This plate roofs the battery bay of a camera quadcopter and carries its flight board. Datum: bay centreline, y toward the tail, z up from four shell bosses at (±33.5, ±31), piloted for 2 mm tapping screws.

- Flight board: 66 x 54 mm, underside at z 8. Its 6.5 mm silicone grommets rest at z 6.7, at (±13, ±22); their screws reach 5 mm lower. It needs air from below.
- Battery: top at z −1.4, centred on x 3. A 2 mm foam pad at (3, −32) presses on it.
- Door pegs: 3 mm thick, at y 45, z −22.8, in cradles open at the top, 3.3 mm wide, from x ±23.6 to ±27.5. Stop them rising.
- Shut door: its inner face comes to y 55.9 at z 0 and needs a stop there, 12 mm wide.
- Two 3 mm battery leads rise at x −26, y 36.2 and 40.6. A hand pull must not reach the board.

We need 30,000 a year.

Six things meet at this plate, so one ABS injection moulding does all of them, but for a cable tie on the leads. The plate is 1.4 mm thick, with six windows of 7 x 15 mm that let air up to the board.

The load enters at the four screws, so a beam 5.5 mm high joins each pair across the bay and ends in a well round each screw. Lower ribs, 3 mm high, stiffen the middle.

Four posts rise to z 6.7 for the grommets. Their pilots are 5.7 mm deep for the 5 mm threads and leave 1 mm of floor.

Two fingers reach down into the cradles and end 0.15 mm above the pegs: the door turns freely but cannot lift out. A tab at the rear meets the shut door.

Each lead is pushed sideways through a slot, narrower than the wire, into a 2.9 mm collar. That keeps the lead in place but does not stop a hand pull: the bore widens upward to 3.05 mm, so it squeezes the 3 mm silicone by 0.1 mm at most and holds a few newtons, where a hand can pull 50 N. So once both leads are in their collars, a 2.5 mm cable tie is drawn tight round the pair just above them: it cannot pass through the collars, and takes the pull before it reaches the solder.

The part in CadQuery (millimetres):

```python
"""Board tray."""

import math
import cadquery as cq

WALL = 1.4
DRAFT = 1.5
PILOT_D = 1.6
CLEAR_D = 2.3
WELL_D = 4.3
WELL_BOSS_D = 6.7
BAY_REAR = 57.6
HINGE_Y = 45
HINGE_Z = -32.6
PEG_D = 3
PEG_END = 27.2
LATCH_W = 12
TRAY_Z, TRAY_HALF, TRAY_FRONT, TRAY_REAR = -9.8, 29, -38, 48
TRAY_SCREW, TRAY_RIB_X, TRAY_RIB_H, TRAY_BEAM_H = (33.5, 31), 13, 3, 5.5
LEAD_D = 3
LEAD_COLLARS = [(-26, 36.2), (-26, 40.6)]  # x, y
BOARD_Z = -1.8
BOARD_SCREW = (TRAY_RIB_X, 22)
GROMMET_D = 6.5
GROMMET_SQUEEZED = 1.3
BOARD_POST_TOP = BOARD_Z - GROMMET_SQUEEZED


def lean(height, angle=DRAFT):
    return abs(height) * math.tan(math.radians(angle))


def corners(x, y):
    return [(i * x, j * y) for i in (1, -1) for j in (1, -1)]


def both_sides(x, y):
    return [(x, y), (-x, y)]


def post(d, z0, z1, draft=0.5):
    """A round boss or core pin, d across at z0, that narrows toward z1."""
    cone = cq.Solid.makeCone(
        d / 2,
        d / 2 - lean(z1 - z0, draft),
        abs(z1 - z0),
        cq.Vector(0, 0, z0),
        cq.Vector(0, 0, 1 if z1 > z0 else -1),
    )
    return cq.Workplane(obj=cone)


def pin(d, z0, z1):
    return cq.Workplane("XY", origin=(0, 0, z0)).circle(d / 2).extrude(z1 - z0)


def block(length, width, z0, z1, draft=1.0):
    """A rib, pad or window, length x width at z0, that narrows toward z1."""
    less = lean(z1 - z0, draft)
    return (
        cq.Workplane("XY", origin=(0, 0, z0))
        .rect(length, width)
        .workplane(offset=z1 - z0)
        .rect(length - 2 * less, width - 2 * less)
        .loft(ruled=True)
    )


def spread(part, points):
    """Copies of the part, one at each x, y."""
    shape = part.val()
    return cq.Workplane("XY").pushPoints(points).eachpoint(lambda loc: shape.moved(loc))


def make_board_tray():
    """Roofs the battery, carries the flight board, guides the battery leads and traps the door's pegs.

    Heights count from the seam between the shells: the brief's z 0, on the shell bosses, is TRAY_Z here.
    """
    top = TRAY_Z + WALL
    beams = [(0, TRAY_SCREW[1]), (0, -TRAY_SCREW[1])]
    floor = cq.Workplane("XY", origin=(0, 0, TRAY_Z))

    tray = (
        floor.center(0, (TRAY_FRONT + TRAY_REAR) / 2)
        .rect(2 * TRAY_HALF, TRAY_REAR - TRAY_FRONT)
        .extrude(WALL)
        .edges("|Z")
        .fillet(2)
    )
    # the door shuts on this tab
    tab = cq.Workplane("XY", origin=(0, TRAY_REAR - 1, TRAY_Z)).box(
        LATCH_W,
        BAY_REAR - lean(TRAY_Z) - WALL - TRAY_REAR + 0.98,
        WALL,
        centered=(True, False, False),
    )
    ears = floor.pushPoints(beams).rect(2 * TRAY_SCREW[0], WELL_BOSS_D - 1).extrude(WALL)
    # cooling windows
    windows = floor.rarray(11, 20, 2, 3).rect(7, 15).extrude(WALL).edges("|Z").fillet(2)
    tray = tray.union(tab).union(ears).cut(windows)

    tray = tray.union(spread(block(1.1, 2 * TRAY_SCREW[1], top, top + TRAY_RIB_H), both_sides(TRAY_RIB_X, 0)))
    tray = tray.union(spread(block(2 * TRAY_RIB_X, 1.1, top, top + TRAY_RIB_H), [(0, 10), (0, -10)]))
    tray = tray.union(spread(block(2 * TRAY_SCREW[0], 1.2, top, top + TRAY_BEAM_H, 0.6), beams))

    # each beam ends in a well round its screw
    screws = corners(*TRAY_SCREW)
    tray = (
        tray.union(spread(post(WELL_BOSS_D + 0.4, TRAY_Z, top + TRAY_BEAM_H, 1), screws))
        .cut(spread(post(WELL_D, top, top + TRAY_BEAM_H, -1), screws))
        .cut(spread(pin(CLEAR_D, TRAY_Z, top), screws))
    )

    board_screws = corners(*BOARD_SCREW)
    tray = (
        tray.union(spread(post(GROMMET_D - 0.7, top, BOARD_POST_TOP, 1), board_screws))
        .cut(spread(post(PILOT_D, BOARD_POST_TOP, TRAY_Z + 1), board_screws))
    )

    # each lead is pushed in from the edge, into a collar; a cable tie above the collars takes the pull
    slot = block(10, LEAD_D - 0.8, TRAY_Z, top + TRAY_RIB_H, -1).translate((-5, 0, 0))
    tray = (
        tray.union(spread(post(LEAD_D + 2.6, top, top + TRAY_RIB_H, 1), LEAD_COLLARS))
        .cut(spread(post(LEAD_D - 0.1, TRAY_Z, top + TRAY_RIB_H, -1), LEAD_COLLARS))
        .cut(spread(slot, LEAD_COLLARS))
    )

    peg_stop = block(2.8, PEG_D - 0.1, HINGE_Z + PEG_D / 2 + 0.15, TRAY_Z, -0.7)
    return tray.union(spread(peg_stop, both_sides(PEG_END - 1.7, HINGE_Y)))


result = make_board_tray()
```
